Design the motor-side end piece of a flexible shaft coupling.

- It holds a plain 5 mm h7 motor shaft and carries 2.8 N·m in both directions. A fitter must be able to release it from the side, with the shaft unmarked.
- Measure from the face that meets the coupling's spring pack. The shaft comes from the other end, with 15 mm usable.
- Pack screws: two M3, at 90° and 270° on a 25 mm circle, reaching 3.5 mm in from the face and pulling 2,500 N each. A steel ring, 4.6 to 5.8 mm diameter, bears round each.
- Foreign screw heads: two, at 0° and 180° on that circle, 5.5 mm diameter and 3 mm high from the face. They are inserted from the motor end and need 0.4 mm free all round.
- Mass 16 g at most; room 38 mm diameter by 14.5 mm.
- 10,000 a year; oil mist, up to 80 °C.

Mass sets the shape. A 34 mm flange is needed only round the pack screws, so it is 3.5 mm thick, just the depth they enter. Behind it a 21.6 mm boss carries the clamp. The boss ends 0.2 mm inside the pack screws' threads, so their drills run out beside it.

Material is 7075-T6, because the steel rings press with 2,500 / 9.8 mm² = 255 MPa. The hub is turned from bar, then drilled, tapped and slit on the mill.

An M3 screw, 8 mm off the axis, closes a 1 mm slit on the shaft. The cross slit runs 3.3 mm past the axis and frees the screw head's jaw from the flange, leaving it hinged behind the bore. With the hinge web centred 8.6 mm behind the axis, the shaft sees up to 4,800 N. At friction 0.12 that holds about 2.9 N·m at best, only 0.1 N·m more than asked, to be tested.

The 6.5 mm head holes run up the boss as scallops, since the heads reach 1 mm inside its outline.

CAD program (FreeCAD, mm):

```python
"""Stepped hub."""

import math

import FreeCAD as App
import Part
from FreeCAD import Vector

HUB_D = 34
HUB_L = 12.4
BOSS_D = 21.6
FLANGE_T = 3.5
ROOT_R = 0.5
EDGE = 0.25
SMALL_BORE = 5  # ISO 286 H7, for a 5 h7 motor shaft
BORE_EDGE = 0.15
BOLT_R = 12.5
HEAD_HOLE_D = 6.5
THREAD_MOUTH_D = 3.2  # lead-in of the disc bolts' threads, in the disc face
JAW_L = 7.5
SLIT_W = 1
SLIT_END = 9.5  # where the saw runs out of the end face, behind the bore
SLIT_SAW_D = 32
SMALL_CROSS_ANGLE = 55
SMALL_CROSS_PAST = 3.3
SMALL_OFFSET = 8
SEAT = 3.5  # the clamp screw's head from the slit's middle
COUNTERBORE_D = 6
CLEARANCE_D = 3.4  # ISO 273 for M3
CROSS_Z = HUB_L - JAW_L - SLIT_W
CLAMP_Z = HUB_L - JAW_L / 2
SAW_Z = CROSS_Z + SLIT_W / 2 + SLIT_SAW_D / 2
SAW_Y = SLIT_END - math.sqrt((SLIT_SAW_D / 2) ** 2 - (SAW_Z - HUB_L) ** 2)
M3 = 3
HEAD_HOLES = [(-BOLT_R, 0), (BOLT_R, 0)]
TAPPED_HOLES = [(0, -BOLT_R), (0, BOLT_R)]


def clamp_seat(offset):
    """Where a clamp screw's head bears, in its hub."""
    return Vector(-SEAT, -offset, CLAMP_Z)


def clamp_cuts(bore, offset, cross_angle, cross_past):
    """The room that bore, slits and clamp screw take out of a hub."""
    # Bore with a lead-in at each end
    r = bore / 2
    cuts = [
        Part.makeCylinder(r, HUB_L),
        Part.makeCone(r + BORE_EDGE, r, BORE_EDGE),
        Part.makeCone(r, r + BORE_EDGE, BORE_EDGE, Vector(0, 0, HUB_L - BORE_EDGE)),
    ]
    # Cross slit
    cross = Part.makeBox(2 * HUB_D, HUB_D, SLIT_W, Vector(-HUB_D, cross_past - HUB_D, CROSS_Z))
    cross.rotate(Vector(0, 0, 0), Vector(0, 0, 1), -cross_angle)
    cuts.append(cross)
    # Lengthwise slit, ending in the saw's arc
    x = -SLIT_W / 2
    saw_r = SLIT_SAW_D / 2
    low_start = Vector(x, SAW_Y - HUB_D, SAW_Z - saw_r)
    low_end = Vector(x, SAW_Y, SAW_Z - saw_r)
    tip = Vector(x, SAW_Y + saw_r, SAW_Z)
    high_end = Vector(x, SAW_Y, SAW_Z + saw_r)
    high_start = Vector(x, SAW_Y - HUB_D, SAW_Z + saw_r)
    outline = Part.Wire([
        Part.LineSegment(low_start, low_end).toShape(),
        Part.Arc(low_end, tip, high_end).toShape(),
        Part.LineSegment(high_end, high_start).toShape(),
        Part.LineSegment(high_start, low_start).toShape(),
    ])
    cuts.append(Part.Face(outline).extrude(Vector(SLIT_W, 0, 0)))
    # Clamp screw: counterbore and clearance in the free jaw, thread through the other
    seat = clamp_seat(offset)
    outward = Vector(-1, 0, 0)
    cuts += [
        Part.makeCylinder(COUNTERBORE_D / 2, HUB_D / 2, seat, outward),
        Part.makeCylinder(CLEARANCE_D / 2, 2 * SEAT, seat - outward * SEAT, outward),
        Part.makeCylinder(M3 / 2, HUB_D, seat - outward * (HUB_D / 2), outward),
    ]
    return cuts


def is_root(edge):
    """Whether a circle is the one where the boss meets the flange."""
    return (abs(edge.Curve.Radius - BOSS_D / 2) < 1e-6
            and abs(edge.Curve.Center.z - FLANGE_T) < 1e-6)


hub = Part.makeCylinder(HUB_D / 2, FLANGE_T)
boss = Part.makeCylinder(BOSS_D / 2, HUB_L - FLANGE_T, Vector(0, 0, FLANGE_T))
hub = hub.fuse(boss).removeSplitter()
circles = [e for e in hub.Edges if isinstance(e.Curve, Part.Circle)]
hub = hub.makeChamfer(EDGE, [e for e in circles if not is_root(e)])
circles = [e for e in hub.Edges if isinstance(e.Curve, Part.Circle)]
hub = hub.makeFillet(ROOT_R, [e for e in circles if is_root(e)])

# Room for two bolt heads, running up the boss as scallops
for x, y in HEAD_HOLES:
    hub = hub.cut(Part.makeCylinder(HEAD_HOLE_D / 2, HUB_L, Vector(x, y, 0)))

# Threads for the other two bolts
for x, y in TAPPED_HOLES:
    hub = hub.cut(Part.makeCylinder(M3 / 2, HUB_L, Vector(x, y, 0)))
    hub = hub.cut(Part.makeCone(THREAD_MOUTH_D / 2, 0, THREAD_MOUTH_D / 2, Vector(x, y, 0)))

for tool in clamp_cuts(SMALL_BORE, SMALL_OFFSET, SMALL_CROSS_ANGLE, SMALL_CROSS_PAST):
    hub = hub.cut(tool)

result = hub.removeSplitter()
Part.show(result)
```
